- Upright in a vanity's painted face frame, between a cupboard on its left and a stack of drawers on its right.
- Datum: middle of the lower end, at the front face; z up.
- It stands on a bottom rail at z = 0 and meets a top rail at z = 682. Both are 45 mm deep.
- On the right, three drawer rails, 18 mm high and 45 mm deep, are centred at z = 166, 341 and 516. On the left, one cupboard rail of the same section is centred at z = 516.
- Behind it stands the 18 mm edge of a divider panel.
- The nearest edges of door and drawer fronts are 22 mm apart; each gap must stay between 1 and 4 mm.
- Up to 900 N comes down from the counter.
- Bathroom air; 2,000 a year.

With 22 mm between the fronts, an 18 mm stile leaves 2 mm each side. It is 45 mm deep, flush with its rails, and cut from planed maple with the grain upright.

Each rail gets two 8 mm dowels, 21 mm apart, so it cannot twist. Blind holes 13 mm deep serve the two lower drawer rails. At z = 516 rails arrive from both sides, and two such holes would meet inside 18 mm of wood. There the holes go right through, and a long dowel in each joins both rails.

Those two holes make the weakest section: 900 / (18 x 29) = 1.7 MPa, which is low for maple along the grain.

Three dowels in the rear face locate the divider. At z = 140, 290 and 610 they stay clear of the rail dowels.

CAD program (CadQuery, mm):

```python
"""Left inner stile."""

import cadquery as cq

T = 18
DRAWERS = 4
OPENING = 157
FRAME_D = 45
PITCH = OPENING + T
INSIDE_H = DRAWERS * PITCH
RAIL_Z = [k * PITCH - T / 2 for k in range(1, DRAWERS)]  # middles of the drawer rails, above the stile's lower end
DOWEL, IN_FACE, IN_END = 8, 12, 18
RAIL_DOWELS = (12, FRAME_D - 12)
STILE_DOWELS = (140, 290, 610)  # above the stile's lower end

bottom = cq.Workplane("XY")
top = cq.Workplane("XY", origin=(0, 0, INSIDE_H - T))
side = cq.Workplane("YZ", origin=(T / 2, 0, 0))
back = cq.Workplane("XZ", origin=(0, FRAME_D, 0))

end_points = [(0, y) for y in RAIL_DOWELS]
rail_points = [(y, z) for y in RAIL_DOWELS for z in RAIL_Z[:-1]]
through_points = [(y, RAIL_Z[-1]) for y in RAIL_DOWELS]
stile_points = [(0, z) for z in STILE_DOWELS]

result = (
    cq.Workplane("XY")
    .box(T, FRAME_D, INSIDE_H - T, centered=(True, False, False))
    .cut(bottom.pushPoints(end_points).circle(DOWEL / 2).extrude(IN_END + 1))
    .cut(top.pushPoints(end_points).circle(DOWEL / 2).extrude(-(IN_END + 1)))
    .cut(side.pushPoints(rail_points).circle(DOWEL / 2).extrude(-(IN_FACE + 1)))
    .cut(side.pushPoints(through_points).circle(DOWEL / 2).extrude(2 * T, both=True))
    .cut(back.pushPoints(stile_points).circle(DOWEL / 2).extrude(IN_FACE + 1))
)
```
